The footrest of a stair-climbing chair is a bar of 22 mm round tube, 346 mm long, and needs a support at each end. In the side view, with the drive shaft's axis as zero lengthwise and the floor as zero height, the bar's axis is at 0 / 258 mm. The chassis is 346 mm wide there too, and two M6 screws into its side are at 76 / 106 and 120 / 38. A seat strut ends at 94 / 262 in a fork 5.4 mm wide, with an M6 bolt through it. If the passenger stands on the bar, 590 N press down at each end; on a steep flight the strut adds up to 270 N, at 34 degrees to the floor line, forward and down. Shoes and mopping water reach the place. We need 400 supports a year.

The fork sets the thickness: a 5 mm plate enters its 5.4 mm gap. Since bar, strut and chassis screws all meet that one plane, the cheek stays flat, laser-cut from S355.

The worst section is at the upper chassis screw, where the plate works as a bracket. The bar gives 590 N x 76 mm = 45 N m, and the strut adds about 32. The plate is 36 mm wide there, so 77 N m means about 70 MPa. The screws are 81 mm apart and share the moment as a pair of 950 N. Bar and strut together also press on the upper screw directly with about 770 N, which brings its load to about 1.6 kN.

The outline runs as one leg from the screws up to a head that holds both bar and strut, with large radii where it turns. The bar is butted against the inner face and welded round. A 5 mm hole at its centre lets the gas out of the closed tube. Powder coating after welding keeps the wet off the outside. The tube stays bare inside, and mopping water could enter by the 5 mm holes, so each must be closed with a plastic plug once the coating is baked.

The part in FreeCAD (millimetres):

```python
"""Foot cheek."""

import FreeCAD as App
import Part
from FreeCAD import Vector
from math import asin, atan2, cos, degrees, dist, radians, sin, tan


def step(point, angle, along, across=0.0):
    """The point that lies so far along a direction, and so far to its left."""
    c, s = cos(radians(angle)), sin(radians(angle))
    return (point[0] + along * c - across * s, point[1] + along * s + across * c)


def bearing_to(a, b):
    return degrees(atan2(b[1] - a[1], b[0] - a[0]))


CLEAR = {3: 3.4, 4: 4.5, 5: 5.5, 6: 6.6, 8: 9}  # ISO 273
DRIVE = (0, 72)
TOOTH_R = 5
LAND_R = 59
RAIL_H = 30
LUG_T = 5
STRIP_T = 5
STRIP_Z = DRIVE[1] - LAND_R + TOOTH_R
RAIL_Y = 66
RAIL_Z = STRIP_Z + STRIP_T + RAIL_H / 2
RAIL_POSTS = [54, 174, 374, 494]
CHEEK_POSTS = [(RAIL_Y + RAIL_POSTS[0], RAIL_Z), (76, 106)]
BOLT_HOLE = 6.2
STRUT_FOOT = (94, 262)
FOOT_BAR = (0, 258)


def headings(circles):
    """The direction of each straight of a line that wraps circles (x, y, r): r > 0 turns left, r = 0 is a point."""
    return [bearing_to(a, b) + degrees(asin((a[2] - b[2]) / dist(a[:2], b[:2]))) for a, b in zip(circles, circles[1:])]


def wrap(circles):
    """Straights and arcs of that line, closed to a ring."""
    ring = [*circles, *circles[:2]]
    ways, edges = headings(ring), []
    touch = lambda c, way: Vector(*step(c, way, 0, -c[2]), 0)
    for k in range(len(circles)):
        a, b, way = ring[k], ring[k + 1], ways[k]
        if (touch(a, way) - touch(b, way)).Length > 1e-4:
            edges.append(Part.LineSegment(touch(a, way), touch(b, way)).toShape())
        if b[2]:
            turn = (ways[k + 1] - way) % (360 if b[2] > 0 else -360)
            edges.append(Part.Arc(touch(b, way), touch(b, way + turn / 2), touch(b, way + turn)).toShape())
    return edges


def corner(a, b, c, r):
    """The circle that rounds the corner at b."""
    turn = (bearing_to(b, c) - bearing_to(a, b) + 180) % 360 - 180
    return (*step(b, bearing_to(a, b), -r * tan(radians(abs(turn) / 2)), r * turn / abs(turn)), r * turn / abs(turn))


def rounded(points):
    """Circles for a polygon (x, y, corner radius)."""
    return [corner(points[k - 1], p, points[(k + 1) % len(points)], p[2]) if p[2] else p for k, p in enumerate(points)]


def outline(circles):
    return Part.Face(Part.Wire(wrap(circles)))


shin = rounded([(*STRUT_FOOT, 0), (-17, 273, 15), (-4, 205, 60), (30, 137, 60), (64, 92, 40), (120, 18, 0)])[1:-1]
calf = rounded([(140, 40, 0), (88, 122, 40), (42, 190, 40), (36, 244, 16), (*step(STRUT_FOOT, -90, 12), 0)])[1:-1]
cheek = outline([(*STRUT_FOOT, 12), *shin, (*CHEEK_POSTS[0], 12), *calf]).extrude(Vector(0, 0, LUG_T))
for d, spots in ((CLEAR[6], CHEEK_POSTS), (BOLT_HOLE, [STRUT_FOOT]), (5, [FOOT_BAR])):
    for x, y in spots:
        cheek = cheek.cut(Part.makeCylinder(d / 2, LUG_T + 2, Vector(x, y, -1)))

result = cheek
Part.show(result)
```
